The forearm of a palletizing robot turns between two fork plates 120 mm apart. Design the round body that joins its parts at the elbow. Heights are from the lower plate.

Inside sit two welded-in pieces of 193.8 mm diameter: a bearing ring from 3 to 32 mm and a reducer disc from 85 to 105 mm. The reducer's fixed case, 190 mm across, hangs from above down to 106 mm. The forearm tube, 140 × 90 mm, meets the outside on −Y, centred at 56 mm. Its leads pass through a grommet for a 44 mm hole at 58 mm.

A stop sleeve stands 109 mm from the axis. The lower plate's zero mark is on +X. The joint carries 3.2 kN·m of bending and 1.6 kN·m of torque. 150 a year.

The stop sleeve limits the outside: 210 mm diameter leaves 4 mm to it. The bore is 190 mm, so the wall is 10 mm behind the middle of the forearm's weld; above and below, disc and ring back it. Torque gives only about 2.5 MPa there.

Both ends are opened to 194 mm. The 2 mm shoulders this leaves set the height of ring and disc before welding, without a jig. The upper opening also runs on past the disc, round the reducer's fixed case, with 2 mm of air between them. At 114 mm high the shell keeps 3 mm from each fork plate.

It is turned from heavy S355 tube, which wastes little metal and welds well to the forearm. A 44 mm window on −Y takes the grommet and opens into the forearm tube. A 3 mm drilled mark near the lower edge on +X lines up with the fork's mark at the joint's zero.

CAD program (FreeCAD, mm):

```python
"""Hub shell. z = 0 is its lower end, 3 mm above the lower fork plate; ARM_Z and FORE_Z are heights over the floor."""

import FreeCAD as App
import Part
from FreeCAD import Vector

LEAD_IN = 0.8
WITNESS_D, WITNESS_DEEP = 3, 1.5  # marks that line up at an axis's zero, to master it when an encoder has lost its count
WITNESS_GAP = 6
ELBOW_GEAR_FLANGE_Z = (47, 59)
SPIGOT_H = 3
HUB_GROMMET = (36, 44, 50)
ARM_H = 120
ARM_Z = 1696
ARM_LOW, ARM_HIGH = ARM_Z - ARM_H / 2, ARM_Z + ARM_H / 2
UPPER_T = 30
FORK_SKIM = 1
ELBOW_SEAT_Z = ARM_HIGH + UPPER_T - FORK_SKIM
ELBOW_OUT_Z = ELBOW_SEAT_Z - ELBOW_GEAR_FLANGE_Z[0]
HUB_D, HUB_BORE, HUB_SEAT = 210, 190, 194
HUB_GAP, HUB_DISC_T, HUB_RING_T = 3, 20, 29
HUB_LOW, HUB_HIGH = ARM_LOW + HUB_GAP, ARM_HIGH - HUB_GAP
HUB_DISC_Z = ELBOW_OUT_Z + SPIGOT_H - HUB_DISC_T
FORE_Z = 1692


def section(points):
    """Half a section, (radius, z), to revolve about Z."""
    corners = [Vector(0, r, z) for r, z in points]
    return Part.Face(Part.makePolygon(corners + corners[:1]))


def chamfered(points, size=LEAD_IN):
    """An outline in which each corner marked with a third value is broken."""
    out = []
    for before, here, after in zip([points[-1], *points], points, [*points[1:], points[0]]):
        p = Vector(here[0], here[1], 0)
        if len(here) > 2:
            ends = [p + (Vector(q[0], q[1], 0) - p).normalize() * (size * here[2]) for q in (before, after)]
        else:
            ends = [p]
        out += [(e.x, e.y) for e in ends]
    return out


HUB_H = HUB_HIGH - HUB_LOW
HUB_SHELL = chamfered([
    (HUB_SEAT / 2, 0, 1),
    (HUB_D / 2, 0, 1),
    (HUB_D / 2, HUB_H, 1),
    (HUB_SEAT / 2, HUB_H, 1),
    (HUB_SEAT / 2, HUB_DISC_Z - HUB_LOW),
    (HUB_BORE / 2, HUB_DISC_Z - HUB_LOW),
    (HUB_BORE / 2, HUB_RING_T),
    (HUB_SEAT / 2, HUB_RING_T),
])

shell = section(HUB_SHELL).revolve(Vector(0, 0, 0), Vector(0, 0, 1), 360)
window = Part.makeCylinder(HUB_GROMMET[1] / 2, HUB_D / 2,
                           Vector(0, -HUB_D / 4, FORE_Z + 2 - HUB_LOW), Vector(0, -1, 0))
witness = Part.makeCylinder(WITNESS_D / 2, 2 * WITNESS_DEEP,
                            Vector(HUB_D / 2 - WITNESS_DEEP, 0, WITNESS_GAP), Vector(1, 0, 0))

result = shell.cut(window).cut(witness)
Part.show(result)
```
